Design the removable end panel of a tractor's engine bay. The same panel serves nose and tail.

Heights are from the deck, widths from the centre line, depths inward from the upright face of the cross member it rests on. That face has M6 threads 27 high, at x = 0 and ±450. Above, two roof rails have their tops at 1,138, with an M6 thread each at x = ±620, depth 143. The roof sheet begins at depth 170. Pod walls stand at x = ±645.

The radiator is 1,190 wide, from 137 to 917 high, at depth 8. Its fan blows out through the panel, which should leave at least half of it open. A radar, 84 × 54, looks out at x = 200, height 92. A guard plate at depth 5, from 53 to 162 high, shuts the way under the radiator to the fan, with windows for what passes through. At the tail two fuel filler necks, 54 across, come out at x = ±400, height 92, each with a vent hose of 22 at x = ±445, and turn up outside. The panel comes off for service by hand, in the field. 50 a year.

One sheet covers the end and turns over the top onto the rails, so five screws hold it: three low in front, two on top. It is 2 mm DC01, with the brow rolled to an outer radius of 120.

The width of 1,286 leaves 2 mm to each pod wall, and the top stops 2 mm short of the roof sheet. The screw holes are 7.5 for M6, so the panel can be shifted until those gaps look even.

Ten slots of 1,050 × 60 stand at a pitch of 86. Nine lie before the radiator and open 0.57 m² of its 0.93, or 61 per cent; the guard covers 14 mm of one, which leaves 0.55 m², or 59 per cent. The lowest, from 62 to 122, is centred on the radar's height. At the tail the filler necks pass through it too, with 3 mm over and under. As they turn up outside, the tail panel can't come off by its five screws alone: both necks, with their brackets, must first be freed from their hoses and drawn out. But the fuel hoses join them at depth 128, under the radiator and behind the guard, where no hand reaches while the panel is on. So at the tail the panel as drawn misses the need to come off by hand. The lowest slot must run out through the lower edge, and two screws at x = ±585, with new threads in the cross member, must replace the three low ones. The panel then tilts out at the top and lifts off over the necks.

Bars 26 high and 1,050 long are soft, but the radiator's face lies 8 mm behind and stops them when pushed.

Everything is laser-cut flat, then rolled. Edges are broken by 0.3, as hands carry the panel.

The part in CadQuery (millimetres):

```python
"""Grille panel, as it stands at the tail: z is the height above the ground, with the deck at 1338; y points outward, with the cross member's face at 1728."""

import cadquery as cq

DECK_Z = 1330
DECK_T = 8
DECK = DECK_Z + DECK_T
EDGE_R = 120
SKIN = 2
POD_X = 645
HOOD_Y = 1730
HOOD_Z = 2478
HOOD_SEAM = 1560
SLOT_H = 60
SLOT_PITCH = 86
SLOT_Z = 1400
END_SLOTS = 10
END_SLOT_X = 525
TUBE = 50
RAIL_X = POD_X - TUBE / 2
PANEL_SCREW_Y = 1585
PANEL_SCREW_XS = (-450, 0, 450)
PANEL_SCREW_Z = 1365
PANEL_HOLE = 7.5  # leaves a panel room to be lined up on its M6 screws
EDGE_BREAK = 0.3  # cut edges that a hand meets are broken; holes covered by a screw are not

HOOD_X = POD_X - 2
BEND_Y, BEND_Z = HOOD_Y - EDGE_R, HOOD_Z - EDGE_R


def is_rim(edge):
    """True for the outline and the openings of the sheet, but not for edges across its thickness or along the bend."""
    middle = edge.Center()
    along_bend = abs(middle.y - BEND_Y) < 0.01 or abs(middle.z - BEND_Z) < 0.01
    return edge.Length() > SKIN + 0.01 and not along_bend


panel = (
    cq.Workplane("YZ")
    .workplane(offset=-HOOD_X)
    .moveTo(HOOD_Y, DECK + 1)
    .lineTo(HOOD_Y, BEND_Z)
    .tangentArcPoint((BEND_Y, HOOD_Z), relative=False)
    .lineTo(HOOD_SEAM, HOOD_Z)
    .lineTo(HOOD_SEAM, HOOD_Z - SKIN)
    .lineTo(BEND_Y, HOOD_Z - SKIN)
    .tangentArcPoint((HOOD_Y - SKIN, BEND_Z), relative=False)
    .lineTo(HOOD_Y - SKIN, DECK + 1)
    .close()
    .extrude(2 * HOOD_X)
)

slots = (
    cq.Workplane("XZ", origin=(0, HOOD_Y + 1, SLOT_Z + SLOT_H / 2))
    .pushPoints([(0, k * SLOT_PITCH) for k in range(END_SLOTS)])
    .rect(2 * END_SLOT_X, SLOT_H)
    .extrude(SKIN + 2)
    .edges("|Y")
    .fillet(6)
)
panel = panel.cut(slots).edges().filter(is_rim).chamfer(EDGE_BREAK)

top_holes = (
    cq.Workplane("XY", origin=(0, 0, HOOD_Z))
    .pushPoints([(x, PANEL_SCREW_Y) for x in (-RAIL_X, RAIL_X)])
    .circle(PANEL_HOLE / 2)
    .extrude(-SKIN)
)
low_holes = (
    cq.Workplane("XZ", origin=(0, HOOD_Y, 0))
    .pushPoints([(x, PANEL_SCREW_Z) for x in PANEL_SCREW_XS])
    .circle(PANEL_HOLE / 2)
    .extrude(SKIN)
)

result = panel.cut(top_holes).cut(low_holes)
```
